- Returns five thumb keys of a toy remote control and closes a contact under each.
- Datum: the centre contact on the circuit board's upper face; mm.
- Contacts: one at the centre, four at radius 16.45, on the x and y axes.
- Each is closed by a bought carbon pill, 3 diameter, 0.5 thick, which must be part of the mat.
- Keys rest at height 3.2 and travel 0.8.
- Board: 1.2 thick, with 2.1 holes at 13.5/13.5 and −13.5/−13.5 for positioning.
- The case presses down on a ring between radii 22.1 and 23.3, its foot at height 0.9.
- Keys must return promptly, though the case seals the mat's edge from above.
- Indoors; light thumb force, many thousands of presses.
- 100,000 mats a year.

Five separate springs and contacts would mean ten small pieces to place. One pressed silicone mat does both jobs, with the five carbon pills laid in the mould and bonded as it cures.

The sheet is 46 mm across and 1 mm thick, so the case's ring squeezes its edge by 0.1 mm. Two 2 mm pegs fit the board's holes and keep the pills over their contacts.

Each dome is 3.2 mm high, where its key rests. The sloping skirt is about 0.6 mm thick and buckles under the thumb, then pushes the key back. A solid middle carries the pill 0.8 mm above the board, which sets the travel.

A dome that seals on the board would trap air and return slowly. Two crossed grooves in the underside, 1.5 mm wide and 0.3 deep, join all five domes and run out to the rim, so air can leave and come back.

CAD program (build123d, mm):

```python
"""Key mat."""

import math
from build123d import *

DRAFT = 1.0
BOARD_T = 1.2
KEY_RING = (12.3, 20.6)
KEY_TRAVEL = 0.8
KEY_AT = sum(KEY_RING) / 2
MAT_D, MAT_T, DOME_H, MAT_PEG_D, MAT_PEGS = 46.0, 1.0, 3.2, 2.0, [(13.5, 13.5), (-13.5, -13.5)]
PILL_T = 0.5
AIR_WAY_W, AIR_WAY_DEPTH = 1.5, 0.3  # grooves under the mat let its domes breathe


def tan(angle):
    return math.tan(math.radians(angle))


def polar(r, angle, centre=(0, 0)):
    return centre[0] + r * math.cos(math.radians(angle)), centre[1] + r * math.sin(math.radians(angle))


def contour(outline, z=0.0, inset=0.0):
    """The closed wire of an outline at height z, moved inward by inset."""
    marked = [(Vector(*q), isinstance(p, list)) for p in outline for q in (p if isinstance(p, list) else [p])]
    count = len(marked)
    chords = [marked[(k + 1) % count][0] - p for k, (p, _) in enumerate(marked)]
    hand = math.copysign(1, sum(p.cross(chord).Z for (p, _), chord in zip(marked, chords)))
    tangent = lambda k: (chords[k - 1] / chords[k - 1].length ** 2 + chords[k] / chords[k].length ** 2).normalized()
    moved = []
    for k, (p, curved) in enumerate(marked):
        sides = []
        for chord, j in ((chords[k - 1].normalized(), k - 1), (chords[k].normalized(), (k + 1) % count)):
            heading = tangent(k) if curved else chord * (2 * tangent(j).dot(chord)) - tangent(j) if marked[j][1] else chord
            sides.append(Vector(0, 0, hand).cross(heading))
        m, n = sides
        moved.append(p + (m + n) * (inset / (1 + m.dot(n))) + Vector(0, 0, z))
    edges, run = [], [moved[0]]
    for p, (_, curved) in zip(moved[1:] + moved[:1], marked[1:] + marked[:1]):
        run.append(p)
        if not curved:
            edges.append(Edge.make_line(*run) if len(run) == 2 else Edge.make_three_point_arc(*run) if len(run) == 3 else Edge.make_spline(run))
            run = [p]
    return Wire(edges)


def pad(outline, levels, at=Plane.XY):
    """An outline lofted through levels (height, inset): draft, chamfers and steps."""
    return Solid.make_loft([at * contour(outline, z, inset) for z, inset in levels], ruled=True)


def prism(outline, z0, z1, draft=DRAFT, at=Plane.XY, inset=0.0):
    """An outline drawn from z0 to z1, narrowing on its way by the draft."""
    if not draft:
        return Solid.extrude(Face(at * contour(outline, z0, inset)), at.z_dir * (z1 - z0))
    return pad(outline, [(z0, inset), (z1, inset + abs(z1 - z0) * tan(draft))], at)


def oblong(x0, x1, y0, y1):
    return [(x0, y0), (x1, y0), (x1, y1), (x0, y1)]


def block(x0, x1, y0, y1, z0, z1, draft=DRAFT, at=Plane.XY):
    return prism(oblong(x0, x1, y0, y1), z0, z1, draft, at)


def turned(profile, centre=(0, 0), at=Plane.XY):
    """A profile (radius, height) revolved about the normal of at, through centre."""
    solid = Solid.revolve(Face(Plane.XZ * contour(profile)), 360, Axis.Z)
    return at.location * Pos(*centre) * solid


def post(centre, d, z0, z1, draft=0.7, at=Plane.XY):
    """A round boss or core pin, d across at z0."""
    return turned([(0, z0), (d / 2, z0), (d / 2 - abs(z1 - z0) * tan(draft), z1), (0, z1)], centre, at)


KEY_TURNS = (0, 90, 180, 270)
DOMES = [(0, 0)] + [polar(KEY_AT, 90 + a) for a in KEY_TURNS]

with BuildPart() as mat:
    add([post((0, 0), MAT_D, 0, MAT_T, 0), *(post(c, MAT_PEG_D, 0, -BOARD_T, 0) for c in MAT_PEGS)])
    add([turned([(0, MAT_T), (4.2, MAT_T), (2.5, DOME_H - 0.7), (2.4, DOME_H), (0, DOME_H)], c) for c in DOMES])
    add([turned([(0, 0), (3.7, 0), (3.5, MAT_T - 0.2), (2.1, DOME_H - 1.25), (1.8, DOME_H - 1.25), (1.7, KEY_TRAVEL + PILL_T), (0, KEY_TRAVEL + PILL_T)], c) for c in DOMES], mode=Mode.SUBTRACT)
    add([Rot(0, 0, turn) * block(-MAT_D, MAT_D, -AIR_WAY_W / 2, AIR_WAY_W / 2, 0, AIR_WAY_DEPTH) for turn in KEY_TURNS[:2]], mode=Mode.SUBTRACT)

result = mat.part
```
